A camera drone has six rotors whose axes stand 285 mm apart, and three of them turn clockwise seen from above. Design their propeller. It must lift 11 N at 7,000 rpm for no more than 0.2 N m, and neighbouring blades must never meet. It slips over a 5 mm stud that is plain for the first 6 mm above the seat and threaded beyond, and is clamped between two flat faces of 15 mm diameter. Dealers sell it as a spare; the drones alone take 3,000 a year.

Twisted, cambered blades in these numbers call for injection moulding. I use nylon with 30 % glass for stiffness.

Two blades with a tip radius of 137 mm leave 11 mm between neighbouring discs. The chord swells to 29 mm at about half radius and the twist falls from 23 degrees to 6 at the tip, since the outer blade meets the air faster.

The blade thickens towards the hub. At 12 mm radius it is 12 mm wide and 3.2 thick. Half the thrust, acting near 96 mm, bends it with 5.5 x 84 = 460 N mm. With a section modulus of about a tenth of width times thickness squared, that is near 40 MPa, and the blade's own pull at full speed adds less than 10. The nose is round, and the trailing edge is 0.7 mm, the thinnest that our moulder's press fills.

The hub is 13.5 mm across and 6 mm high, so it sits wholly on the stud's plain part. Its bore is drilled and reamed to 5.03 mm after moulding, to keep the propeller central.

The part in CadQuery (millimetres):

```python
"""Propeller CW. Origin in the middle of the hub, 3 mm above the seat; z points up."""

import math
import cadquery as cq

PROP_HUB_D, PROP_HUB_H, PROP_BORE, CONING = 13.5, 6, 5.03, 1
BLADE_NOSE, BLADE_TAIL = 0.3, 0.7  # the parting's land on the round nose; the trailing edge is the thinnest that this press fills
AEROFOIL = ((0, 0), (0.06, 0.62), (0.3, 1), (0.64, 0.78), (1, 0))  # share of the chord from the nose, and of the swell over the lands
BLADE = [  # radius, chord, twist, thickness, lead of the mid chord, camber
    (4, 9.5, 12, 3.6, 0, 0), (12, 12, 19, 3.2, 0, 0.1), (22, 17.5, 23, 2.8, 0, 0.4), (35, 23.5, 23, 2.4, 0, 0.8),
    (50, 27.5, 20, 2.1, 0, 1.1), (65, 29, 17, 1.9, 0, 1.3), (79, 29, 14, 1.7, 0, 1.3), (93, 27, 11, 1.5, 0, 1.2),
    (106, 24, 9, 1.4, 0, 1), (118, 19, 8, 1.3, -0.3, 0.8), (126.5, 13.5, 7, 1.2, -0.8, 0.5), (132.5, 8, 6, 1.1, -1.3, 0.3),
    (137, 2.5, 6, 1, -2, 0.05)]


def polar(r, angle):
    return r * math.cos(math.radians(angle)), r * math.sin(math.radians(angle))


def camber_line(row, hand):
    """Trailing edge, crest and leading edge of a blade section, as (y, z). Hand 1 turns anticlockwise from above."""
    radius, chord, twist, _, lead, camber = row
    half, rise = polar(chord / 2, twist)
    return [(hand * (lead + f * half), polar(radius, CONING)[1] + f * rise + lift - camber / 2) for f, lift in ((-1, 0), (0.15, camber), (1, 0))]


def blade_side(row, hand, side):
    """The back (side 1) or the face (-1) of a blade section, from its round nose to its thin tail."""
    tail, crest, nose = (cq.Vector(row[0], y, z) for y, z in camber_line(row, hand))
    points = []
    for s, swell in AEROFOIL:
        land = BLADE_NOSE + s * (BLADE_TAIL - BLADE_NOSE)
        mean = nose * ((1 - s) * (1 - 2 * s)) + crest * (4 * s * (1 - s)) + tail * (s * (2 * s - 1))
        points.append(mean + cq.Vector(0, 0, side * (land + swell * (row[3] - land)) / 2))
    return cq.Edge.makeSpline(points, parameters=[math.sqrt(s) for s, _ in AEROFOIL])


def blade_section(row, hand):
    back, face = (blade_side(row, hand, side) for side in (1, -1))
    return cq.Wire.assembleEdges([
        back,
        cq.Edge.makeLine(back.endPoint(), face.endPoint()),
        face,
        cq.Edge.makeLine(face.startPoint(), back.startPoint()),
    ])


def propeller_body(hand):
    blade = cq.Workplane(obj=cq.Solid.makeLoft([blade_section(row, hand) for row in BLADE]))
    return (
        cq.Workplane("XY")
        .circle(PROP_HUB_D / 2)
        .circle(PROP_BORE / 2)
        .extrude(PROP_HUB_H / 2, both=True)
        .union(blade)
        .union(blade.rotate((0, 0, 0), (0, 0, 1), 180))
    )


hand = -1

result = propeller_body(hand)
```
